A hardened steel wedge, 51 mm long and 13.95 mm wide, slides 25 mm along this part to raise a chuck by 10 mm in steps of 2.5 micrometres, so any unevenness under the wedge shows in the height. With x along the travel from the ram's axis, y from the wedge's centreline and z from the seat in the housing, the wedge's sole runs at z = 9 and its ends from x = −38 and 13 to −13 and 38; a fence stands at y = 15, a 10 mm ram passes at (0, 13), an arm of the wedge sweeps over the rear at z = 17, M4 screws come up 10 mm at (−30, −11) and (24, 11), and the housing leaves x = ±47. The wedge bears down with 41 N and is pushed with 45 N at y = 13, its return spring, on a 5 mm dowel at z = 14.5, presses with 15 N at x = 39, the wedge must stay in while the unit is handled, and 100 greased units are built a year.

Hardened steel slides well on greased bronze, so the track is milled from CuSn12 and its bed lapped, because bed errors pass straight to the chuck's height.

- **Channel:** 14 mm wide, for 0.05 mm of side play. The push acts 13 mm off the wedge's centreline and tries to turn it, so walls 5 mm high guide both sides. They end 3 mm below the wedge's arm.
- **Walls:** each is 8 mm thick and takes one M4 thread.
- **Ram:** a notch 16 mm wide in the rear edge leaves 3 mm on either side of it.
- **End wall:** 6 mm thick, it holds the dowel and takes the spring. Its bending stress is 15 × 6 / (30 × 6² / 6) = 0.5 MPa. The wedge stops 1 mm short of it.
- **Cross slot:** 7 mm long in front of that wall, so that cutter and lap can run out. Its floor lies at z = 8.5, 0.5 mm below the bed. A floor level with the bed would serve only the cutter: the lap would meet the wall without running out and could leave the bed high under the wedge's toe. At full travel the toe overhangs the slot by 6 mm.
- **Open end:** an M3 hole at x = −41.5 takes a screw whose head keeps the sprung wedge in.

The model, in OpenSCAD:

```openscad
// Track.

$fn = 96;

PIN_FIT = 0.03;
PAD_Z = 26;
TRAVEL = 25;
// the foot of its heel
WEDGE_X = -38;
WEDGE_Y = -13;
BED_Z = 35;
WEDGE_L = 51;
TOE_H = 11;
POCKET_Z = TOE_H / 2;
GUIDE_D = 5;
TRACK_L = 90;
TRACK_W = 30;
TRACK_H = 14;
TRACK_END_H = 20;
CHANNEL_W = 14;
CROSS_SLOT = 7;
SLOT_SUNK = 0.5;  // below the bed, so that the lap runs out
OVERRUN = 1;  // the wedge never meets the track's end
// where the ram passes the track
GAP_W = 16;
GAP_R = 3;
KEEPER_X = -41.5;  // a screw head that keeps the sprung wedge in the track
TRACK_HOLES = [[-30, -11], [24, 11]];
END_X = WEDGE_X + WEDGE_L + TRAVEL + OVERRUN;

bed = BED_Z - PAD_Z;
eps = 0.01;

// a box that stops at the track's end wall
module to_end(l, w, h, z) {
    translate([END_X - l, -w / 2, z])
        cube([l, w, h]);
}

module hole(r) {
    translate([0, 0, -eps])
        cylinder(r = r, h = TRACK_END_H + 2 * eps);
}

module track() {
    difference() {
        translate([-TRACK_L / 2, -TRACK_W / 2, 0])
            cube([TRACK_L, TRACK_W, TRACK_END_H]);

        to_end(TRACK_L, TRACK_W + 2 * eps, TRACK_END_H, TRACK_H);
        to_end(TRACK_L, CHANNEL_W, TRACK_H, bed);
        to_end(CROSS_SLOT, TRACK_W + 2 * eps, TRACK_H, bed - SLOT_SUNK);

        // guide pin, through the end wall
        translate([END_X - eps, 0, bed + POCKET_Z])
            rotate([0, 90, 0])
                cylinder(d = GUIDE_D - PIN_FIT, h = TRACK_L / 2 - END_X + 2 * eps);

        // gap for the ram
        translate([0, -WEDGE_Y, -eps])
            linear_extrude(TRACK_H + 2 * eps)
                offset(r = GAP_R)
                    square(GAP_W - 2 * GAP_R, center = true);

        for (p = TRACK_HOLES)
            translate(p) hole(2);
        translate([KEEPER_X, 0]) hole(1.5);
    }
}

track();
```
